This part closes a service opening on the side of a robot's swinging upper arm; behind it lie a drive belt or cables. The opening is 121 mm wide, in a round machined seat whose flat is 151 mm across. Six M5 threads, 10 deep, are spaced evenly on a 135 mm circle. Between part and seat goes a rubber ring that must be squeezed from 1 to 0.8 mm. The arm works among chips and splashes and gets knocked by its users. Every gram is carried by the shoulder drive. At four to a robot, we need 1,200 a year.

The cover has to press a soft gasket evenly, take knocks and weigh little. A flat disc of 3 mm 5052 aluminium does this at 0.14 kg. In steel of the same thickness it would be 0.42 kg, or over 1 kg more on the four covers of one arm.

The disc is 150 mm across, so its edge stays just inside the seat's flat and overlaps the opening by 14.5 mm. Six 5.5 mm clearance holes match the threads. They lie 67.5 mm apart, close enough for flat 3 mm sheet to squeeze thin rubber between them.

Laser cutting makes outline and holes in one pass, with no tool to pay for. The discs are then tumbled to take off the sharp edge, since hands meet it at each service, and painted against the splashes.

CAD program (CadQuery, mm):

```python
"""Round cover."""

import math
import cadquery as cq

SHEET_T = 3.04
COVER_D = 150
COVER_PCD = 135
CLEARANCE = {3: 3.4, 4: 4.5, 5: 5.5, 6: 6.6, 8: 9, 10: 11, 16: 18}


def polar(r, angle):
    return r * math.cos(math.radians(angle)), r * math.sin(math.radians(angle))


def circle_of(pcd, count, start=0):
    return [polar(pcd / 2, start + k * 360 / count) for k in range(count)]


COVER_POINTS = circle_of(COVER_PCD, 6, 42)

t = SHEET_T

result = (
    cq.Workplane("XY")
    .circle(COVER_D / 2)
    .extrude(t)
    .faces(">Z")
    .workplane(origin=(0, 0, t))
    .pushPoints(COVER_POINTS)
    .hole(CLEARANCE[5])
)
```
